Each side of a show aircraft carries four firework tubes on one of these parts, so 200 are needed a year; from the centre of its face, with y up the face and z out along the tubes, it seats four 37 mm square tube feet at (±24.5, ±20.5), each held from behind by two 2.9 mm tapping screws at opposite corners, 14.8 mm from the foot's centre in x and y. M4 screws at (0, ±10), driven from the front, hold it to the aircraft, and a metal sheet and a cover, fixed by 2.2 mm screws at (±30, 0), close its back at z = -12 up to y = 28.7. Above them it carries a terminal block 72 mm wide with screws at x = ±39.5, hot gas and leads from the 32 mm tubes must leave away from that block and from the aircraft behind, and a 15 N load pulls the upper M4 screw with up to 70 N.

Gas and leads decide the process. Each tube needs a funnel, from 32 mm down to 7 mm, and a duct to the rim. The upper two ducts open to the sides and the lower two downward. Printed in flame-retardant PA12, all of it is one piece without a mould.

The feet sit in pockets 1.5 mm deep with 0.3 mm of play all round. The 2.9 mm screws have only 0.15 mm all round in their 3.2 mm holes, so they take the side loads before the pockets do, and hold the feet down as well. Even all 15 N on the eight screws is 1.9 N each, or 0.3 MPa on the 2.5 mm of floor left under the feet. Between the left and right pockets runs a strip of 11.4 mm, which has room for the M4 screws' 8.5 mm seats. Under a head, 70 N gives 2 MPa.

The floor is 4 mm thick behind the face, and a rim 12 mm deep stiffens it, 2.5 mm thick at the sides and 1.75 mm at the bottom. Two 7 mm spigots locate the sheet and the cover. A shelf 5 mm thick carries the terminal block, with a window under it that drains water and saves mass.

The 2 mm hole for a tie at (44, -33) is 12 mm deep, as deep as the rim. The plate is 7 mm thick there, so a hole through only the floor's 4 mm would end blind, 3 mm short of the plate's back, and one of 7 mm would end half on the rim. Behind the plate the hole runs on for 5 mm as a groove in the rim's outer side, from which the tie turns outward in front of the sheet; it leaves 1.5 mm of the rim there.

CAD program (CadQuery, mm):

```python
"""Rack."""

import cadquery as cq

M4_CLEAR = 4.5
TAPPING_PILOT = 1.7
BOARD_HOLE = 3.2
PLAY = 0.3
RACK_W, RACK_H, RACK_T, RACK_FLOOR = 94, 90, 7, 4
RIB_W, RIB_Y0, RIB_DEPTH, RIB_T = 88, -41, 12, 2.5
SHELF_W, SHELF_Y0, SHELF_Y1, SHELF_DEPTH = 88, 29, 34, 24  # the shelf reaches back under the terminal block
RACK_SCREW_Y, RACK_SEAT, RACK_SPIGOT_D = 10, 3, 7
WEB_X = 19  # upright ribs, in line with those of the cover and of the aircraft's bracket behind it
COVER_WALL = 1.3
COVER_Y1 = SHELF_Y0 - 0.3
COVER_SCREW_X = 30
WHITE_D = 34
WHITE_WALL = 1
WHITE_PITCH = (49, 41)
WHITE_FOOT = 37
WHITE_SINK = 1.5
WHITE_SCREWS = 29.6
LEAD_WAY = 7
DUCT_H = 4.5
DUCT_WALL = 1.5
TIE_HOLE, TIE_AT = 2, (44, -33)
BLOCK_W = 72
BLOCK_Z = -15
BLOCK_EAR_X = 39.5


def corners(dx, dy, x=0, y=0):
    return [(x + i * dx / 2, y + j * dy / 2) for j in (-1, 1) for i in (-1, 1)]


WHITE_PLACES = corners(*WHITE_PITCH)
WHITE_HOLES = [(x + s * WHITE_SCREWS / 2, y - s * WHITE_SCREWS / 2 * (1 if x * y > 0 else -1)) for x, y in WHITE_PLACES for s in (-1, 1)]
RACK_HOLES = [(0, -RACK_SCREW_Y), (0, RACK_SCREW_Y)]
COVER_HOLES = [(-COVER_SCREW_X, 0), (COVER_SCREW_X, 0)]
BLOCK_HOLES = [(-BLOCK_EAR_X, BLOCK_Z), (BLOCK_EAR_X, BLOCK_Z)]


def level(z):
    return cq.Workplane("XY", origin=(0, 0, z))


def ducts(width, height):
    """From under each tube to the rack's rim: the upper two open to the sides, the lower two downward, all away from the terminal block and the aircraft."""
    outlines = level(-RIB_DEPTH)
    for x, y in WHITE_PLACES:
        if y > 0:
            end = RIB_W / 2 if x > 0 else -RIB_W / 2
            outlines = outlines.pushPoints([((x + end) / 2, y)]).rect(abs(end - x), width)
        else:
            outlines = outlines.pushPoints([(x, (y + RIB_Y0) / 2)]).rect(width, y - RIB_Y0)
    return outlines.extrude(height)


def funnels(throat, rim):
    cone = cq.Solid.makeCone(throat, rim, RIB_DEPTH - WHITE_SINK)
    return level(-RIB_DEPTH).pushPoints(WHITE_PLACES).eachpoint(lambda loc: cone.moved(loc), True)


def pins(points, d, z, height):
    """Round bars standing on the level z, or hanging from it if the height is negative."""
    return level(z).pushPoints(points).circle(d / 2).extrude(height)


rib_y, rib_h = (RIB_Y0 + SHELF_Y1) / 2, SHELF_Y1 - RIB_Y0
rack = (
    level(-RACK_T)
    .box(RACK_W, RACK_H, RACK_T, centered=(True, True, False))
    .edges("|Z")
    .chamfer(1.5)
    .faces(">Z")
    .edges()
    .chamfer(0.8)
)
rib = (
    level(-RIB_DEPTH)
    .pushPoints([(0, rib_y)])
    .rect(RIB_W, rib_h)
    .extrude(RIB_DEPTH - RACK_T)
    .edges("|Z")
    .fillet(3)
)
shelf = (
    level(-SHELF_DEPTH)
    .pushPoints([(0, (SHELF_Y0 + SHELF_Y1) / 2)])
    .rect(SHELF_W, SHELF_Y1 - SHELF_Y0)
    .extrude(SHELF_DEPTH - RACK_T)
)
window = (  # a window under the block saves weight and drains the shelf
    cq.Workplane("XZ", origin=(0, SHELF_Y1, 0))
    .pushPoints([(0, -(RIB_DEPTH + SHELF_DEPTH) / 2 + 0.5)])
    .rect(BLOCK_W - 12, 8)
    .extrude(SHELF_Y1 - SHELF_Y0)
    .edges("|Y")
    .fillet(2)
)
rack = rack.union(rib).union(shelf).cut(window)

pocket_depth = RIB_DEPTH - RACK_FLOOR
pocket = (  # room for screw heads
    level(-RIB_DEPTH)
    .pushPoints([(0, (RIB_Y0 + COVER_Y1) / 2)])
    .rect(RIB_W - 2 * RIB_T, COVER_Y1 - RIB_Y0 - RIB_T - 1)
    .extrude(pocket_depth)
    .edges("|Z")
    .fillet(2)
    .cut(level(-RIB_DEPTH).slot2D(2 * RACK_SCREW_Y + 11, 11, 90).extrude(pocket_depth))
    .cut(level(-RIB_DEPTH).rect(2 * WEB_X, RIB_T).extrude(pocket_depth))
    .cut(level(-RIB_DEPTH).pushPoints([(-WEB_X, 0), (WEB_X, 0)]).rect(COVER_WALL, RACK_H).extrude(pocket_depth))
    .cut(pins(COVER_HOLES, 6, -RIB_DEPTH, pocket_depth))
)
rack = rack.cut(pocket)
rack = rack.union(pins(RACK_HOLES, RACK_SPIGOT_D, -RIB_DEPTH, -2.5))
rack = rack.union(ducts(LEAD_WAY + 2 * DUCT_WALL, RIB_DEPTH - RACK_FLOOR))
rack = rack.cut(
    level(0).pushPoints(WHITE_PLACES).rect(WHITE_FOOT + 2 * PLAY, WHITE_FOOT + 2 * PLAY).extrude(-WHITE_SINK)
)

throat, rim = LEAD_WAY / 2, WHITE_D / 2 - WHITE_WALL
rack = rack.union(funnels(throat + 1.8, rim + 1.8)).cut(funnels(throat, rim))
rack = rack.cut(ducts(LEAD_WAY - 0.4, DUCT_H))

rack = (
    rack.cut(pins(COVER_HOLES, TAPPING_PILOT, -RIB_DEPTH, RIB_DEPTH - RACK_FLOOR))
    .cut(pins([TIE_AT], TIE_HOLE, 0, -RIB_DEPTH))  # behind the plate it is a groove in the rim's side, where the tie comes out
    .cut(pins(WHITE_HOLES, BOARD_HOLE, 0, -RACK_FLOOR))
    .cut(pins(WHITE_HOLES, 6.2, -SHELF_DEPTH, SHELF_DEPTH - RACK_FLOOR))
    .cut(pins(RACK_HOLES, M4_CLEAR, 0, -(RIB_DEPTH + 3)))
    .cut(pins(RACK_HOLES, 8.5, 0, -RACK_SEAT))
    .cut(
        cq.Workplane("XZ", origin=(0, SHELF_Y1, 0))
        .pushPoints(BLOCK_HOLES)
        .circle(TAPPING_PILOT / 2)
        .extrude(SHELF_Y1 - SHELF_Y0)
    )
)

result = rack
```
